Four of these tie the two side rails of a roller conveyor together from below, so we need 800 a year.

Take the bed's centre line and the underside of the rails as datum. Each rail has a lower flange from 622.3 to 660.4 mm out, flat beyond its bend at 633.7 mm, on either side. On one side a chain guard, level with the rails' underside, also rests on the member from 505 to 626 mm out. All three stay fixed to it for good. The rails are held at their spacing in a welding jig.

The rollers are skewed and push the load against a guide on one rail. That puts up to 5.5 kN outward on the guide, as high as 146 mm above the datum, and spreads the rails. Assume the four members share it. The hall is dry but dusty.

The member must hold the rails together and stop the guide's thrust from tipping one of them outward. It is a plain channel, 76.2 mm wide and 38.1 mm deep, in 4 mm S235. It is laser cut, folded, and powder coated after welding.

Its back faces up, so a flat face lies against both rails and the guard. Toes up, it would touch them only on thin edges and collect dust. At 1320.8 mm long it laps the full 38.1 mm of each flange. Because it passes under the rails instead of fitting between them, the jig sets the frame's width and the cut length doesn't.

The thrust bends each member by 5.5 kN × 157 mm / 4 = 0.22 kN m about its neutral axis. The toes have a section modulus of about 2,880 mm³, so they see 75 MPa, against a yield of 235 MPa. A flat strip could take the pull but not this bending.

The part in CadQuery (millimetres):

```python
"""Cross member."""

import cadquery as cq

IN = 25.4
FORM_T = 4
BETWEEN_RAILS = 49 * IN  # leaves a lane of 44 3/8 in between guide and chain guard
WEB_X = BETWEEN_RAILS / 2
FLANGE = 1.5 * IN
EDGE_X = WEB_X + FLANGE
CROSS_W, CROSS_H, CROSS_L = 3 * IN, 1.5 * IN, 2 * EDGE_X  # their ends lap the whole lower flange of both rails


def channel_section(plane, depth, flange, t):
    """A formed channel: its back on the y axis, its toes toward +x."""
    y = depth / 2
    return (
        cq.Workplane(plane)
        .moveTo(flange, -y)
        .lineTo(2 * t, -y)
        .tangentArcPoint((0, -y + 2 * t), relative=False)
        .lineTo(0, y - 2 * t)
        .tangentArcPoint((2 * t, y), relative=False)
        .lineTo(flange, y)
        .lineTo(flange, y - t)
        .lineTo(2 * t, y - t)
        .tangentArcPoint((t, y - 2 * t), relative=False)
        .lineTo(t, -y + 2 * t)
        .tangentArcPoint((2 * t, -y + t), relative=False)
        .lineTo(flange, -y + t)
        .close()
    )


width = CROSS_W
length = CROSS_L

section_plane = cq.Plane(origin=(0, 0, 0), xDir=(0, 0, -1), normal=(1, 0, 0))

result = channel_section(section_plane, width, CROSS_H, FORM_T).extrude(length / 2, both=True)
```
